One of two upright arms that carry a robot's nodding head; this one also holds the angle sensor.

Datum: the underside of the yoke's base, on the pan axis; x runs backward, z up.
- Base: 12 mm thick, its side face 24 mm from the centre plane. M5 threads at x ±12 and 4 mm dowels at x ±27, all at z 6.
- Tilt axis: x 0, z 140. Ball bearing 8 x 22 x 7, fitted from outside, its outer face 32 mm from the centre plane.
- Sensor on the inner face: M3 screws 14.5 mm before and behind the axis.
- A 5 mm stop pin at x 25.8, z 129; 250 N acts on it 12.5 mm outside the bearing's outer face.
- Cable clip: M5 screw from inside at x 11, z 40.
- The head's lower edge swings back to x 8, at z 15 to 19, in its working range. Past that the stop pin's rubber sleeve, 9 mm outside, ends the swing: the edge is at x 10.6 when the sleeve touches, and at x 19.5 if it is squeezed flat.
- Side push 60 N at the tilt axis.
- 100 a year.

Bearing seat, dowel holes and sensor threads have to agree, so the arm is milled from aluminium plate, from both sides. Its 8 mm thickness is the bearing's 7 mm and a 1 mm lip with an 18 mm bore.

One dowel hole is round and the other is a slot 1 mm longer, so the pair sets the arm without fighting over the pitch. Two M5 screws clamp it.

The head's edge needs a notch in front, cut back to x 21. At the end of the working range that leaves 13 mm straight back, and 3 mm down to the arm's foot. The stop sets the depth: a notch to x 12 would leave 0.6 mm when the pin's sleeve touches, and a squeeze of less than 0.2 mm would bring the head's edge against the arm. At x 21 the notch clears the edge by 1 mm even with the sleeve squeezed flat. The other arm's designer is asked to cut its notch back to x 21 too. After about 0.5 mm of squeeze the edge meets the head's cables between the arms, and a flat sleeve lets it push them back by about 5 mm; the harness's designer is asked to leave them slack for that.

The notch also leaves the weakest section, 12 x 8 mm. If this arm took the whole push, it would see 60 × 121 mm = 7.3 N m there, or 57 MPa, about a quarter of 6061-T6's yield.

The stop pin is pressed through the full 8 mm. Its hole sees about 84 MPa at the edge under 250 N, which 6061-T6 bears.

CAD program (CadQuery, mm):

```python
"""Sensor arm, drawn flat: x runs backward, y up from 2 mm above the underside of the yoke's base, and z inward from the arm's outer face."""

import math
import cadquery as cq

CLIP_SCREW = 13
YOKE_CLIP = (24, 38)
TILT_RANGE = (3, 43)
HUB_Z = (-23, -2)
TILT_Z = 138
YOKE_T = 12
ARM_T = 8
ARM_HALF = 20
ARM_SCREW_X = 12
ARM_FOOT, DOWEL_X, DOWEL, DOWEL_SLOT = 33, 27, (4, 16), 1  # two dowels set each arm on the base, the rear one in a slot
ARM_WAIST, CHIN_ROOM = -6, (21, 24)  # the chin's edge runs into a notch in its waist, so far back and so high; it stays clear even with the stop's sleeve squeezed flat
TILT_BEARING, TILT_SEAT, TILT_LIP = (8, 22, 7), 21.98, 18  # 608-2RS in an N7 seat
TILT_STOP_R = 28
STOP_PIN = (5, 24)
SENSOR_PITCH = 29
CLEAR = {2: 2.4, 3: 3.4, 4: 4.5, 5: 5.5, 6: 6.6}
YOKE_TOP = HUB_Z[1] + YOKE_T
SIDES = (-1, 1)  # front, rear


def sin(degrees):
    return math.sin(math.radians(degrees))


def cos(degrees):
    return math.cos(math.radians(degrees))


TILT_STOP_AT = TILT_STOP_R * cos(sum(TILT_RANGE) / 2), TILT_Z - TILT_STOP_R * sin(sum(TILT_RANGE) / 2)
YOKE_CLIP_SCREW = YOKE_CLIP[0] - CLIP_SCREW, YOKE_CLIP[1]


def plate(points, thickness):
    """A plate through (x, y) or (x, y, corner radius)."""
    body = cq.Workplane("XY").polyline([p[:2] for p in points]).close().extrude(thickness)
    for x, y, *radius in points:
        if radius:
            body = body.edges(cq.selectors.NearestToPointSelector((x, y, thickness / 2))).fillet(radius[0])
    return body


def arm_blank():
    """Up from its foot."""
    top, r, foot, (deep, high) = TILT_Z + ARM_HALF - 2, ARM_HALF - 2, HUB_Z[1], CHIN_ROOM
    return plate([
        (-ARM_FOOT, foot), (ARM_FOOT, foot), (ARM_FOOT, top, 8), (-ARM_HALF, top, r),
        (-ARM_HALF, 70, 20), (ARM_WAIST, 35, 20), (ARM_WAIST, high, 3), (deep, high, 6.5), (deep, YOKE_TOP, 6.5), (-ARM_FOOT, YOKE_TOP)], ARM_T)


def arm_holes(arm):
    """The arm with the seat of a 608 bearing, from the outside, and the screws and dowels into the base."""
    base_y = HUB_Z[1] + YOKE_T / 2
    return (
        arm.faces("<Z").workplane(origin=(0, TILT_Z, 0))
        .hole(TILT_SEAT, TILT_BEARING[2])
        .edges(cq.selectors.NearestToPointSelector((0, TILT_Z, 0))).chamfer(0.5)
        .faces(">Z").workplane(origin=(0, 0, ARM_T))
        .pushPoints([(0, TILT_Z)]).hole(TILT_LIP)
        .pushPoints([(s * ARM_SCREW_X, base_y) for s in SIDES]).hole(CLEAR[5])
        .pushPoints([(-DOWEL_X, base_y)]).hole(DOWEL[0])
        .pushPoints([(DOWEL_X, base_y)]).slot2D(DOWEL_SLOT + DOWEL[0], DOWEL[0]).cutThruAll()
    )


arm = (
    arm_holes(arm_blank())
    .faces(">Z").workplane(origin=(0, 0, ARM_T))
    .pushPoints([TILT_STOP_AT]).hole(STOP_PIN[0])
    .pushPoints([(s * SENSOR_PITCH / 2, TILT_Z) for s in SIDES]).hole(3)  # tapped, as is the next
    .pushPoints([YOKE_CLIP_SCREW]).hole(5)
)

result = arm
```
